- Job: carries the whole overhanging beam of a sprue picker and lets it roll 90 degrees in a fixed head.
- Datum: the rear face of the beam's tower, with distances along the shaft's axis.
- Tower: a 35 mm bore, 48 mm deep, ahead of the datum. An M10 screw comes through from the front and reaches to 30 mm ahead of the datum.
- Head: two ball bearings 25 × 52 × 15, starting 42 and 126 mm behind the datum, with a loose sleeve between their inner rings. Their bore chamfer is 1 mm.
- A locking nut M25 × 1.5, 9 mm thick, closes the stack.
- Load: 350 N down and 420 N up in turn, 400 mm ahead of the front bearing, millions of times, on top of a standing moment of 40 N m.
- 400 a year.

Fatigue at the front bearing decides this shaft. The bending there is 350 N × 0.40 m + 40 N m = 180 N m. On a 25 mm journal, 180 N m / 1,534 mm³ = 117 MPa, and the upward stop reverses it. I turn the shaft from quenched and tempered 42CrMo4 and grind the seats. The shoulder has a 1 mm radius, the most that the bearing's chamfer clears. So small a radius still doubles the stress there, to about 235 MPa. At 900 MPa tensile strength this steel stands about 450 MPa reversed, or 350 MPa after allowing for size and surface, so the journal holds with a margin of 1.5.

Toward the tower the shaft grows. A 50 mm flange bears on the tower's rear face and takes the moment over a wide ring. Ahead of it a 35.04 mm seat, 46 mm long, is pressed into the bore. It stops 2 mm short of the bottom, so the M10 screw pulls the flange home and not the shaft's end.

Between flange and bearing, a 32 mm collar touches only the inner ring. Under the rear bearing's last 3 mm a relief of 22.7 mm ends the M25 × 1.5 thread, where there is hardly any bending.

The model, in CadQuery:

```python
"""Swing shaft, stood on end: z = 0 is the tower's rear face, and +z runs back through the head.

HEAD_FRONT, REAR_BEARING_Y and TOWER_Y count from the head's upright pivot, 84 mm behind that face.
"""

import cadquery as cq

LEAD = 0.5  # the chamfer on the flange's edge at the tower
DRILL_POINT = 0.3  # of the diameter

HEAD_FRONT = -42
SWING_BEARING = (25, 52, 15)  # 6205
SWING_BEARING_EDGE = 1  # the chamfer of its bore, and the radius at the shaft's shoulder
REAR_BEARING_Y = 42
TOWER_Y = -84
SHAFT_SEAT_D, SHAFT_SEAT_L, SHAFT_D, SHAFT_COLLAR = 35, 46, 50, 32
SHAFT_END_HOLE = (10, 19, 1.5)  # thread diameter, depth, pitch

FRONT_JOURNAL, REAR_JOURNAL = HEAD_FRONT - TOWER_Y, REAR_BEARING_Y - TOWER_Y
SHAFT_NUT_Z = REAR_JOURNAL + SWING_BEARING[2]
SHAFT_END = SHAFT_NUT_Z + 10
SHAFT_RELIEF = (22.7, SHAFT_NUT_Z - 3, SHAFT_NUT_Z)

journal_r = SWING_BEARING[0] / 2
seat_r = (SHAFT_SEAT_D + 0.04) / 2

shaft = (
    cq.Workplane("XZ")
    .moveTo(0, -SHAFT_SEAT_L)
    .lineTo((SHAFT_SEAT_D - 1) / 2, -SHAFT_SEAT_L)
    .lineTo(seat_r, -SHAFT_SEAT_L + 1.5)
    .lineTo(seat_r, 0)
    .lineTo(SHAFT_D / 2 - LEAD, 0)
    .lineTo(SHAFT_D / 2, LEAD)
    .lineTo(SHAFT_D / 2, FRONT_JOURNAL - 4)
    .lineTo(SHAFT_D / 2 - 1, FRONT_JOURNAL - 3)
    .lineTo(SHAFT_COLLAR / 2, FRONT_JOURNAL - 3)
    .lineTo(SHAFT_COLLAR / 2, FRONT_JOURNAL)
    .lineTo(journal_r + SWING_BEARING_EDGE, FRONT_JOURNAL)
    .tangentArcPoint((-SWING_BEARING_EDGE, SWING_BEARING_EDGE))
    .lineTo(journal_r, SHAFT_END - 1.2)
    .lineTo(journal_r - 1.2, SHAFT_END)
    .lineTo(0, SHAFT_END)
    .close()
    .revolve(360, (0, 0, 0), (0, 1, 0))
)

root, start, end = SHAFT_RELIEF
groove = (
    cq.Workplane("XY", origin=(0, 0, start))
    .circle(root / 2 + 10)
    .circle(root / 2)
    .extrude(end - start)
)

# Threads are plain at their major diameter; a blind one is drilled three pitches deeper.
d, depth, pitch = SHAFT_END_HOLE
tap_drill = d - pitch
tip = depth + 3 * pitch
end_hole = (
    cq.Workplane("XZ", origin=(0, 0, -SHAFT_SEAT_L))
    .polyline([
        (0, -0.01),
        (d / 2, -0.01),
        (d / 2, depth),
        (tap_drill / 2, depth),
        (tap_drill / 2, tip),
        (0, tip + DRILL_POINT * tap_drill),
    ])
    .close()
    .revolve(360, (0, 0, 0), (0, 1, 0))
)

result = shaft.cut(groove).cut(end_hole)
```
